- Keeps falling chips and coolant off a horizontal ball screw in a machine bed.
- Datum: the screw's axis, and the start of its thread at y = 0. The screw is 63 in diameter and its thread ends at y = 1,300.
- Two posts can carry the cover. Each is 90 wide with its top 142.3 above the axis. They stand from y = -45 to 20 and from y = 1,286 to 1,362.
- A fork on the moving column passes round the cover along the screw. Its slot is 136 wide, and open from 95 to 203 above the axis.
- The cover bears only its own weight and loose chips.
- Oil and coolant all day.
- Eight a year.

The cover has to bridge 1,266 between the posts without touching the fork. A flat strip 110 wide in 2.66 sheet would sag about 20 under its own weight. With both edges folded down 35, the same sheet sags about 0.1, and the flanges also shed coolant clear of the screw.

The section is 110 wide, which leaves 13 to the fork on each side. The flanges end 110 above the axis, 15 over the slot's floor. At 1,710 long, the cover reaches past both posts and both ends of the thread.

Laser cutting and two folds make it from mild steel with no tooling. Two M8 screws hold it at each post, through 9 mm holes 50 apart.

The part in CadQuery (millimetres):

```python
"""Screw cover. Its upper face lies on z = 0, which is 145 above the screw's axis; the thread starts at y = 0."""

import cadquery as cq

SHEET = 2.66
CLEAR = 9  # clearance hole for M8
BEND_RADIUS = 3  # inside the bend
STRIP_W = 110
STRIP_H = 35
X_SHOULDER = 1040
X_THREAD = 1300
X_HOUSING_L = 325
SIDES = (-1, 1)

Y0 = 25 - X_HOUSING_L
Y1 = X_THREAD + 110

STRIP_SCREWS = [(s * 25, y - X_SHOULDER) for s in SIDES for y in (X_SHOULDER - 15, X_SHOULDER + X_THREAD + 25)]

# The space under the bent sheet
inside = (
    cq.Workplane("XY", origin=(0, Y0, -STRIP_H))
    .box(STRIP_W - 2 * SHEET, Y1 - Y0, STRIP_H - SHEET, centered=(True, False, False))
    .edges("|Y and >Z")
    .fillet(BEND_RADIUS)
)

cover = (
    cq.Workplane("XY", origin=(0, Y0, -STRIP_H))
    .box(STRIP_W, Y1 - Y0, STRIP_H, centered=(True, False, False))
    .edges("|Y and >Z")
    .fillet(BEND_RADIUS + SHEET)
    .cut(inside)
)

# Clearance holes for the strip's screws
cover = (
    cover.faces(">Z")
    .workplane(origin=(0, 0, 0))
    .pushPoints(STRIP_SCREWS)
    .hole(CLEAR)
)

result = cover
```
